A rotary evaporator's flask sits on a ground glass cone that can stick. Screwed in, this nut pulls a hinged hoop against the flask's bead; screwed out, it pushes the flask off. Lengths run toward the flask from the stop face of the nut that carries it.

- Carrying thread: 36 × 3 mm, outside, from 0 to 18 mm.
- Flask: mouth at 42 mm, bead 32.4 mm across. The glass cone inside has a 26.8 mm bulge just before the mouth.
- Hoop: 6.3 mm eyes on a cross axis at 16 mm. Its arms are 2.8 mm thick and 44 mm apart inside, with a 0.7 mm spring washer under each. Its plate swings past the nut, 31.6 mm from the eyes' axis.
- Draw-in travel: 1.5 mm.
- Hand torque 2 N m, which pulls the hoop with about 280 N.
- Solvent drips.
- 1,500 a year.

The nut must pull through the hoop and push on the flask's mouth, so it reaches from the thread almost to the glass. It is moulded in PA6-GF30, with the hoop's two trunnions in one piece with it: no loose pins, at the price of a slide round each.

It starts 1.5 mm from the stop face, so half a turn of the 3 mm thread draws the flask on. The far end stands 1 mm short of the mouth. There a 3 mm lip with a 28 mm bore pushes on the bead and still passes the 26.8 mm bulge.

The nose tapers to 37 mm. Its corner then lies √(25² + 18.5²) = 31.1 mm from the trunnions' axis, inside the hoop's 31.6 mm. At the body's full 43 mm the hoop would strike it.

Each 6 mm trunnion carries 140 N about 2.2 mm from its root: 140 × 2.2 / 21.2 = 15 MPa. Eight grip ribs stand in two groups, clear of the hoop's arms.

CAD program (OpenSCAD, mm):

```openscad
// Release nut. Screwed in, it draws the hoop against the flask's lip; screwed out, it pushes the flask off.
// z runs toward the flask; the stop face of the nut that carries it lies at z = 79 (NUT_END).

$fn = 180;

DRAFT = 1;
NUT_END = 79;
RELEASE_THREAD = 36;
HOOP_AT = 95;
HOOP_PIN = 6;
FLASK_AT = 121;

NUT_TIP = 97;
TAKE_UP = 1.5;  // left for drawing the flask onto its cone
RELEASE_R = 21.5;
RELEASE_FROM = NUT_END + TAKE_UP;
RELEASE_END = FLASK_AT - 1;
HOOP_R = 25.4;
TRUNNION = [
    [0, RELEASE_R - 1],
    [HOOP_PIN / 2, RELEASE_R - 1],
    [HOOP_PIN / 2, HOOP_R - 1.1],
    [HOOP_PIN / 2 - 0.7, HOOP_R - 0.5],
    [0, HOOP_R - 0.5]
];

NOSE_R = 18.5;
NOSE_ROUND = 1;
NOSE_SLOPE = atan2(RELEASE_R - 0.3 - NOSE_R, RELEASE_END - NUT_TIP - 4);

function arc(centre, r, from, to, steps = 24) =
    [for (i = [0 : steps])
        let (a = from + (to - from) * i / steps)
        centre + r * [cos(a), sin(a)]];

module body() {
    nose_centre = [
        NOSE_R - NOSE_ROUND * (1 - sin(NOSE_SLOPE)) / cos(NOSE_SLOPE),
        RELEASE_END - NOSE_ROUND
    ];
    rotate_extrude()
        polygon(concat(
            [
                [RELEASE_THREAD / 2, RELEASE_FROM],
                [RELEASE_R, RELEASE_FROM],
                [RELEASE_R - 0.3, NUT_TIP + 4]
            ],
            arc(nose_centre, NOSE_ROUND, NOSE_SLOPE, 90),
            [
                [13.9, RELEASE_END],
                [14, RELEASE_END - 3],
                [15.8, RELEASE_END - 3],
                [RELEASE_THREAD / 2, NUT_TIP + 4]
            ]
        ));
}

// Groups of flat-topped grip ribs that thin from z0 to z1.
module ribs(r, z0, z1, size, groups, count, step, first = 0) {
    thin = (z1 - z0) * tan(DRAFT) / cos(30);
    for (g = [0 : groups - 1], k = [0 : count - 1])
        rotate([0, 0, first + 360 * g / groups + step * (k - (count - 1) / 2)])
            translate([r, 0, z0])
                rotate([0, 0, 30])
                    cylinder(h = z1 - z0, r1 = size, r2 = size - thin, $fn = 6);
}

module trunnions() {
    translate([0, 0, HOOP_AT])
        for (a = [90, -90])
            rotate([a, 0, 0])
                rotate_extrude()
                    polygon(TRUNNION);
}

union() {
    body();
    ribs(RELEASE_R, RELEASE_FROM, NUT_TIP + 3, 2.3, 2, 4, 22);
    trunnions();
}
```
